A robot's turntable must pass half a turn either way before it is stopped, so a round dog of 36 mm under it pushes over a swinging pawl, which then rests on one of two square tubes. Measured from the pivot's axis and the floor below, the pivot is a 20 mm shoulder screw with 68.5 mm under its head; the dog strikes about 93 mm out, from 37 mm above the floor upward; each tube is 30 mm high and wide, its face centred 75 mm along the pawl's side, and met at 23° of swing; a turning casing begins 127 mm out, and the dog's thicker root hangs 66 mm above the floor. In an overrun the tube pushes back with 100 kN; 300 are needed a year, for a place with dust and some oil.

The dog pushes high and the tube holds low, so the pawl is bent and also tipped on its pivot. I give it an upright barrel, 50 mm across and 68 high, which spreads the tipping over a long bore and leaves 0.5 mm of end play.

The arm is 54 mm deep, so it fills the tube's height and overlaps the dog by 18 mm. It tapers from 40 mm wide to a 24 mm round nose, which ends 125 mm out, just short of the casing. In an overrun the dog brings 100 × 75/93 = 80 kN. On an 18 mm lever that bends the 29 mm wide section beside the tube to about 190 MPa, and the twist adds shear of the same order. Together they come to √(190² + 3 × 190²) = 380 MPa or somewhat more. Mild steel would yield, so it is 42CrMo4, quenched and tempered after casting to a yield point of at least 600 MPa; left soft, it yields at about 400.

Barrel and arm together suit a sand casting. Only the barrel's ends are faced and its bore reamed; the arm stays 1 mm off the floor and needs no machining. Blackening is enough against rust.

The model, in CadQuery:

```python
"""Stop pawl. An upright barrel with an arm, which the dog pushes over until it lies against a crush tube."""

import math
import cadquery as cq

CENTRE = (0, 0)


def polar(radius, degrees, centre=CENTRE):
    return centre[0] + radius * math.cos(math.radians(degrees)), centre[1] + radius * math.sin(math.radians(degrees))


PAWL_LONG = 113
PAWL_HUB = 40
PAWL_NOSE = 24
PAWL_THICK = 54
PIVOT_D = 20
PAWL_BARREL, PAWL_HIGH = 50, 68
PAWL_CHAMFER = 1.5
PAWL_TAPER = math.degrees(math.asin((PAWL_HUB - PAWL_NOSE) / 2 / PAWL_LONG))

flank = [polar(PAWL_HUB / 2, PAWL_TAPER), polar(PAWL_NOSE / 2, PAWL_TAPER, (0, PAWL_LONG))]
(hub_x, hub_y), (nose_x, nose_y) = flank

arm = (
    cq.Workplane("XY")
    .workplane(offset=1)
    .moveTo(hub_x, hub_y)
    .lineTo(nose_x, nose_y)
    .threePointArc((0, PAWL_LONG + PAWL_NOSE / 2), (-nose_x, nose_y))
    .lineTo(-hub_x, hub_y)
    .close()
    .extrude(PAWL_THICK)
)

pawl = (
    cq.Workplane("XY")
    .circle(PAWL_BARREL / 2)
    .extrude(PAWL_HIGH)
    .faces("<Z or >Z")
    .edges()
    .chamfer(PAWL_CHAMFER)
    .union(arm)
    .faces(">Z")
    .workplane(origin=(0, 0, 0))
    .hole(PIVOT_D)
)

result = pawl
```
